Under a robot's locked hood, a computer, a router and an amplifier need a shelf above the opening through which the battery is lifted.

Datum: the middle of the shelf's place, on the deck; x forward, y sideways.
- The deck has M4 threads at x ±80, y ±164. The opening between them reaches y ±146.
- Computer: 150 × 150 mm, 1.3 kg, M4 threads underneath on a 100 mm square, centred at (0, 62).
- Router: 0.24 kg, two ears with M4 holes at (−85, −80) and (9, −80).
- Amplifier: 0.11 kg, the same ears at (28, −80) and (88, −80).
- The hood narrows toward the front: 102 mm ahead of the datum it leaves 359 mm across.
- The shelf must come off from above, for a battery change.
- Not visible. 20 a year.

A hat section spans the opening in one piece: a top, two legs and two feet. It is laser cut from 1.5 mm 5052 and folded four times. It stays bare, since it is hidden and dry.

The legs stand 300 mm apart outside, so their inner faces clear the opening by 2.5 mm on each side. The feet are 28 mm wide and turn outward, where a driver reaches their four screws from above. That makes 356 mm across and 200 mm long. The top stands 110 mm above the deck.

The three units weigh 1.65 kg, or 16 N. Taken as a plain plate over 300 mm, the top would sag 2.3 mm at 16 MPa. The folded legs and the computer's own case reduce that.

The computer is screwed from below through 4.5 mm holes. Router and amplifier have ears, so their screws come from above into clinch nuts, and either can be changed with the shelf in place.

The model, in build123d:

```python
"""Bridge."""

import math
from collections import namedtuple
from build123d import *

SKIN = 1.5  # thickness of the shelf's sheet
CLEAR = {3: 3.4, 4: 4.5, 5: 5.5, 6: 6.6, 8: 9}  # clearance holes
CLINCH = {3: (4.2, 6.3, 1.5), 4: (5.4, 7.9, 2), 5: (6.4, 8.7, 2)}  # self-clinching nuts: hole, body, height
DECK_Z = 323
BRIDGE_X, BRIDGE_L, BRIDGE_Y, BRIDGE_H, BRIDGE_FOOT = 200, 200, 150, 110, 28
Unit = namedtuple("Unit", "length width height")  # a cased unit with two ears
ROUTER = Unit(84, 90, 28)
AMPLIFIER = Unit(50, 60, 26)
EAR = 10
EAR_T = 2
COMPUTER_PITCH = 100
SIDES = (-1, 1)  # right, left
FLIP = Rot(180, 0, 0)


def behind(places, depth):
    """The places on the far side of a stack, turned round."""
    return [place * Pos(0, 0, -depth) * FLIP for place in places]


def within(frame, places):
    """Places of the product in a piece's own frame."""
    return [frame.inverse() * place for place in places]


def holes(places, d, depth=6):
    with Locations(*places):
        Hole(d / 2, depth)


def run(path, t, inset):
    """The edges of a bent strip at inset to the left of its path of corners (x, y) or (x, y, inner radius)."""
    points = [Vector(*corner[:2]) for corner in path]
    ways = [(b - a).normalized() for a, b in zip(points, points[1:])]
    left = lambda way: Vector(-way.Y, way.X)
    start, edges = points[0] + left(ways[0]) * inset, []
    for corner, point, u, v in zip(path[1:], points[1:], ways, ways[1:]):
        turn = math.atan2(u.cross(v).Z, u.dot(v))
        radius = math.copysign((corner[2] if len(corner) > 2 else t) + t * (turn > 0), turn)
        centre = point - u * radius * math.tan(turn / 2) + left(u) * radius
        arc = [centre - left(way) * (radius - inset) for way in (u, (u + v).normalized(), v)]
        edges += [Edge.make_line(start, arc[0]), Edge.make_three_point_arc(*arc)]
        start = arc[2]
    return [*edges, Edge.make_line(start, points[-1] + left(ways[-1]) * inset)]


def section(path, t, inset=0):
    """The section of a bent strip whose metal lies left of its path."""
    outer, inner = run(path, t, inset), run(path, t, inset + t)
    return Face(Wire([*outer, Edge.make_line(outer[-1] @ 1, inner[-1] @ 1), *inner, Edge.make_line(inner[0] @ 0, outer[0] @ 0)]))


def ears(place, unit):
    return [place * Pos(side * (unit.length + EAR) / 2, 0, EAR_T) for side in SIDES]


BRIDGE = Pos(BRIDGE_X, 0, DECK_Z)
BRIDGE_SCREWS = [BRIDGE * Pos(x * (BRIDGE_L / 2 - 20), y * (BRIDGE_Y + BRIDGE_FOOT / 2), SKIN) for x in SIDES for y in SIDES]
COMPUTER_AT, ROUTER_AT, AMPLIFIER_AT = (BRIDGE * Pos(x, y, BRIDGE_H) for x, y in ((0, 62), (-38, -80), (58, -80)))
COMPUTER_HOLES = [(x * COMPUTER_PITCH / 2, y * COMPUTER_PITCH / 2) for x in SIDES for y in SIDES]
COMPUTER_SCREWS = behind([COMPUTER_AT * Pos(*p) for p in COMPUTER_HOLES], SKIN)
SHELF_SCREWS = ears(ROUTER_AT, ROUTER) + ears(AMPLIFIER_AT, AMPLIFIER)


def hat(y, height, foot, t):
    """A hat section that is 2 y wide outside."""
    return section([(y + foot, t), (y, t), (y, height), (-y, height), (-y, t), (-y - foot, t)], t)


with BuildPart() as bridge:
    with BuildSketch(Plane.YZ):
        add(hat(BRIDGE_Y, BRIDGE_H, BRIDGE_FOOT, SKIN))
    extrude(amount=BRIDGE_L / 2, both=True)
    holes(within(BRIDGE, BRIDGE_SCREWS + COMPUTER_SCREWS), CLEAR[4])
    holes(within(BRIDGE, SHELF_SCREWS), CLINCH[4][0])

result = bridge.part
```
